- Closes the underside of a small battery vehicle ahead of its rear axle, and is its main ballast: at least 34 kg, centred 300 mm or more ahead of that axle.
- Datum: steering axis on the floor; x rearward, z up. The rear axle is at x = 590.
- Welded between two side frames with inner faces at y = ±349. A cross wall stands on it at x = 161 to 181, with its foot at z = 40.
- Keep above z = 15, and between x = 30 and 430.
- Two front wheels turn about the datum axis. Below z = 40 they sweep a radius of 141 mm.
- Two upright 12 mm dowel pins at x = 71, y = ±335 carry the bumper's hinges and must stand firm without other support.
- Spilt water must drain.
- Indoor use; 400 a year.

Weight is wanted here, so plain S235 plate does two jobs at once. At 20 mm thick, 383 mm long and 698 mm wide, less its openings, it weighs about 37 kg. Its centre lies 345 mm ahead of the rear axle. The underside is then 20 mm above the floor.

The front edge is cut to a radius of 160 mm about the steering axis, which leaves 19 mm round the turning tyres.

The thickness also serves the bumper's pins. Each is pressed into an 11.96 mm bore over the full 20 mm, so it needs no boss or second support. These two bores are reamed; the laser cuts everything else, including two 24 mm drain holes. The two sides are straight, so they lie against the frames for welding.

The part in CadQuery (millimetres):

```python
"""Belly plate. The origin lies 585 behind the steering axis, on the plate's underside, which is 20 above the floor."""

import cadquery as cq

SIDES = (-1, 1)  # left, right
FRAME_Y = 349
BELLY_T = 20
BELLY_X = (-548, -165)
WHEEL_ROOM = 160
FLAP_PIVOT = (-514, 335)
FLAP_PIN = (12, 120)
FLAP_PINS = [(FLAP_PIVOT[0], s * FLAP_PIVOT[1]) for s in SIDES]
KINGPIN_X = -585
STEEL_FIT = 0.02


belly = (
    cq.Workplane("XY")
    .moveTo(sum(BELLY_X) / 2, 0)
    .rect(BELLY_X[1] - BELLY_X[0], 2 * FRAME_Y)
    .extrude(BELLY_T)
    .pushPoints([(KINGPIN_X, 0)])
    .circle(WHEEL_ROOM)
    .cutBlind(BELLY_T)
    .pushPoints([(-300, s * 200) for s in SIDES])
    .circle(24 / 2)
    .cutBlind(BELLY_T)  # drains
    .pushPoints(FLAP_PINS)
    .circle(FLAP_PIN[0] / 2 - STEEL_FIT)
    .cutBlind(BELLY_T)
)

result = belly
```
